- One of the two rails of a forklift mast's moving stage. A fork carriage runs inside it, and it travels itself inside a fixed outer rail.
- Datum: floor for heights, with mast and carriage fully down.
- Carriage rollers: 61.5 mm diameter, 24 mm wide, 450 mm apart. Their centres travel from z 140 to z 2,050.
- Outer rail: same roller size; its back stands 50 mm outboard of this rail's back.
- This rail carries two roller stubs with 20 mm spigots on its back, at z 150 and z 640.
- Cross ties join it to the other rail near the bottom, at z 600 and at the top.
- A navigation scanner looks over the closed mast from z 2,145.
- Load: 1,000 kg, 720 mm ahead of the rail, plus 135 kg of carriage and forks; two rails share it.
- 80 a year, dry halls.

The rollers need two parallel tracks and a web that takes stubs, which a mast channel gives as rolled. I saw it from 90 x 45 x 14 mm profile in S355. The 62 mm between the flanges leaves the 61.5 mm rollers 0.5 mm.

Length follows from roller travel: the tracks must cover z 109 to 2,081. The rail runs from z 100 to 2,095, under the scanner's view.

Load and carriage bend each rail with about 3.7 kN m. The section has 47,000 mm³, so the stress is 79 MPa. The 20 mm stub holes are reamed in the middle of the web, where bending stress is least.

Track pressure is the weak point. A roller presses with 3.7 kN m / 0.45 m = 8.2 kN, about 650 MPa. S355 first yields at 1.67 x 355 = 590 MPa, so the tracks will roll in at first and wear has to be tested. They stay unpainted to keep the fit.

CAD program (build123d, mm):

```python
"""Inner rail."""

from build123d import *

Y = Vector(0, 1, 0)
DOWN = (Align.CENTER, Align.CENTER, Align.MAX)
CUT = Mode.SUBTRACT
PLATE = 20
MAST_X, MAST_Z0, MAST_Z1, CHANNEL = -115, 100, 2095, (90, 45, 14)
STAGE_ROLLER_Z = (150, 640)


def facing(point, way, x=None):
    """The place at point whose z points along way."""
    return Location(Plane(origin=point, z_dir=way, x_dir=x))


def drill(d, depth, seats):
    """Flat-ended holes into the open part, down from each seat."""
    with Locations(*seats):
        Cylinder(d / 2, depth, align=DOWN, mode=CUT)


def channel():
    """A mast rail in the open part: the back of its web at y = 0, the flanges toward +y."""
    depth, flange, wall = CHANNEL
    with BuildSketch(Plane.XY.offset(MAST_Z0)) as section:
        Rectangle(depth, flange, align=(Align.CENTER, Align.MIN))
        with Locations((0, wall)):
            Rectangle(depth - 2 * wall, flange, align=(Align.CENTER, Align.MIN), mode=CUT)
    extrude(section.sketch, MAST_Z1 - MAST_Z0)


def web_seats(points):
    """Seats on the back of the web: x from the truck's load axle, with the rail's middle at MAST_X, and z from the floor."""
    return [facing((x - MAST_X, 0, z), -Y) for x, z in points]


with BuildPart() as rail:
    channel()
    drill(PLATE, CHANNEL[2], web_seats([(MAST_X, z) for z in STAGE_ROLLER_Z]))

result = rail.part
```
